A track roller has a wheel on each end of a turning shaft, and this piece holds the shaft's bearings between them. From its middle, each way, a 6205 bearing (25 × 52 × 15 mm) has its inner face at 18 mm, a 35 × 52 × 7 lip seal has its outer face at 42, and the wheel's back runs at 45. The steel frame grips the outside within its middle 50 mm, and the track's guide horns pass as close as 42 mm to the axis. One roller may carry 11 kN for a moment, in mud and water. With twenty rollers on a machine, 4,000 are needed a year, and they must weld to the frame.

Bearing and seal share an outside diameter of 52 mm, so one plain bore at each end takes both. I turn the piece from thick-walled S355 tube, which welds well and wastes little.

It is 86 mm long, which leaves 2 mm to each wheel. The outside is 62 mm: the wall round the seats is 5 mm, and the horns clear it by at least 11 mm.

Between the seats the bore narrows to 46 mm, a shoulder that touches the bearing's outer ring only. Each shoulder stands 0.2 mm behind its bearing, so the two can't be jammed against each other. The shaft turns under the load, so its inner rings are the tight ones and the outer rings can have a sliding fit here.

Welding would pull finished seats out of round. They are bored after the piece is in its part of the frame. A 1 mm chamfer at each mouth leads the seal in.

The model, in CadQuery:

```python
"""Roller housing."""

import cadquery as cq

BEARING_6205 = (25, 52, 15)
_, SEAT, _ = BEARING_6205
END_PLAY = 0.2
SEAT_SHOULDER = 46
HOUSING_D = 62
HOUSING_END = 43
ROLLER_BEARING_Z = 18

seat_depth = HOUSING_END - (ROLLER_BEARING_Z - END_PLAY)

result = (
    cq.Workplane("XY")
    .cylinder(2 * HOUSING_END, HOUSING_D / 2)
    .edges("%CIRCLE")
    .chamfer(0.5)
    # bearing seats, one from each end, and the bore between them
    .faces(">Z")
    .workplane()
    .hole(SEAT, seat_depth)
    .faces("<Z")
    .workplane()
    .hole(SEAT, seat_depth)
    .faces(">Z")
    .workplane()
    .hole(SEAT_SHOULDER)
    # seat mouths
    .faces("<Z or >Z")
    .edges(cq.selectors.RadiusNthSelector(0))
    .chamfer(1)
)
```
